Needed: the small half of a servo's first compound gear, which spins freely on another gear's shaft. z = 0 is its lower thrust face, on a bronze flange 5 across.

- Shaft 2.96 across, turning at a different speed, with a 0.3 root radius where it meets its own pinion. That pinion's end face rests on this part at z = 3.3.
- Carries a 51-tooth wheel, z 0.1 to 1.1, whose toothed hole is 4.99 across.
- Drives 43 teeth, module 0.3, 20 degrees, shift -0.75, 8.7 away, z 1.5 to 3.0; backlash 0.03.
- A wheel 17.4 across turns 11 away, above z = 3.4. This part may float up 0.2.
- 0.11 N m at stall, 2,800 rpm; greased; 20,000 a year.

The centre distance sets 15 teeth. The difficulty is the bore of 3: without profile shift the root would be 3.75 across and the rim under it 0.38 thick. A shift of +0.75 lifts the root to 4.2 and the rim to 0.6.

The teeth are turned down to 5.0 over the lowest 1.1 mm, as a spigot for the wheel. The tooth shape then carries the torque, and 0.01 of press on the tips holds it. The spigot stands 0.1 out of the wheel as the thrust face.

The teeth stop at z = 3.0. Higher, their 5.43 tips would strike the large wheel, which comes within 2.3 of this axis. A nose 4.1 across and 0.3 high goes on to z = 3.3 and carries the gear above. Its bore is countersunk by 0.3 to clear the shaft's root radius.

The steel is 16MnCr5, turned, hobbed and case-hardened, with the bore ground last.

CAD program (build123d, mm):

```python
"""Pinion 1."""

import math
from collections import namedtuple
from build123d import *

Gear = namedtuple("Gear", "module teeth shift addendum", defaults=[1])
PRESSURE_ANGLE = 20
WHEEL_1 = Gear(0.3, 51, -0.5)
PINION_1 = Gear(0.3, 15, 0.75, 0.8)
BACKLASH = 0.05  # modules off each tooth; with the journals' play, 0.9 degrees in all at the servo's output
ROOT_ROUND = 0.45  # modules of each gap's depth that are rounded
BREAK = 0.1  # chamfer on small turned edges


def tip_d(gear):
    return gear.module * (gear.teeth + 2 * gear.addendum + 2 * gear.shift)


def root_d(gear):
    return gear.module * (gear.teeth - 2.5 + 2 * gear.shift)


Compounded = namedtuple("Compounded", "pinion wheel length spigot_d spigot_l pilot_d")
GEAR_1 = Compounded(PINION_1, WHEEL_1, 3, 5, 1.1, 4.5)
SPIGOT_LEAD = 0.2
THRUST_NOSE_D, THRUST_NOSE_H = 4.1, 0.3  # the gear above stands on it, and it keeps this pinion's teeth below the large wheel's
Journal = namedtuple("Journal", "bore length root_r lead_in", defaults=[0.2])
GEAR_1_JOURNAL = Journal(3, 2.9, 0.3, 0.05)  # this part runs on the shaft of the gear above, which a stall bends at 400 MPa at the most
UP = (Align.CENTER, Align.CENTER, Align.MIN)


def polar(radius, degrees):
    return radius * math.cos(math.radians(degrees)), radius * math.sin(math.radians(degrees))


def tooth_gaps(gear, outside=None, inside=None):
    """The gaps between involute teeth, from diameter inside to just past diameter outside. The first tooth lies on +x."""
    alpha, half_pitch = math.radians(PRESSURE_ANGLE), 180 / gear.teeth
    pitch_r = gear.module * gear.teeth / 2
    base_r = pitch_r * math.cos(alpha)
    tip_r, root_r = (outside or tip_d(gear)) / 2 + 0.05 * gear.module, (inside or root_d(gear)) / 2
    thickness = gear.module * (math.pi / 2 + 2 * gear.shift * math.tan(alpha) - BACKLASH)
    flank_r = root_r if inside else root_r + ROOT_ROUND * gear.module
    foot, top = (math.sqrt(max((r / base_r) ** 2 - 1, 0)) for r in (flank_r, tip_r))
    flank = [  # radius, and angle from the gap's middle
        (base_r * math.hypot(1, roll), half_pitch - math.degrees(thickness / (2 * pitch_r) + math.tan(alpha) - alpha - roll + math.atan(roll)))
        for roll in (foot + (top - foot) * math.sqrt(k / 4) for k in range(5))
    ]
    with BuildSketch() as gap:
        with BuildLine():
            for side in (-1, 1):
                points = [polar(r, side * angle) for r, angle in flank]
                for arc in (points[:3], points[2:]) if gear.teeth < 20 else (points[::2],):
                    ThreePointArc(*arc)
            ThreePointArc(*[polar(tip_r, side * flank[-1][1]) for side in (-1, 0, 1)])
            ThreePointArc(polar(flank[0][0], -flank[0][1]), (root_r, 0), polar(*flank[0]))
        make_face()
    with BuildSketch() as gaps:
        with PolarLocations(0, gear.teeth, half_pitch):
            add(gap.sketch)
    return gaps.sketch


def section(points):
    """Half the section of a round piece, from (radius, height) points."""
    with BuildSketch(Plane.XZ) as half:
        Polygon(*points, align=None)
    return half.sketch


def pinion(gear):
    """The toothed part of a compound gear's pinion, standing on its spigot."""
    spigot_r, tip_r = gear.spigot_d / 2, tip_d(gear.pinion) / 2
    with BuildPart() as part:
        revolve(section([
            (0, 0), (spigot_r - SPIGOT_LEAD, 0), (spigot_r, SPIGOT_LEAD), (spigot_r, gear.spigot_l), (tip_r, gear.spigot_l),
            (tip_r, gear.length - BREAK), (tip_r - BREAK, gear.length), (0, gear.length),
        ]), Axis.Z)
        extrude(tooth_gaps(gear.pinion), amount=gear.length, mode=Mode.SUBTRACT)
    return part.part


with BuildPart() as part:
    add(pinion(GEAR_1))
    with Locations((0, 0, GEAR_1.length)):
        Cylinder(THRUST_NOSE_D / 2, THRUST_NOSE_H, align=UP)
    with Locations((0, 0, GEAR_1.length + THRUST_NOSE_H)):
        CounterSinkHole(GEAR_1_JOURNAL.bore / 2, GEAR_1_JOURNAL.bore / 2 + GEAR_1_JOURNAL.root_r, GEAR_1.length + THRUST_NOSE_H, 90)

result = part.part
```
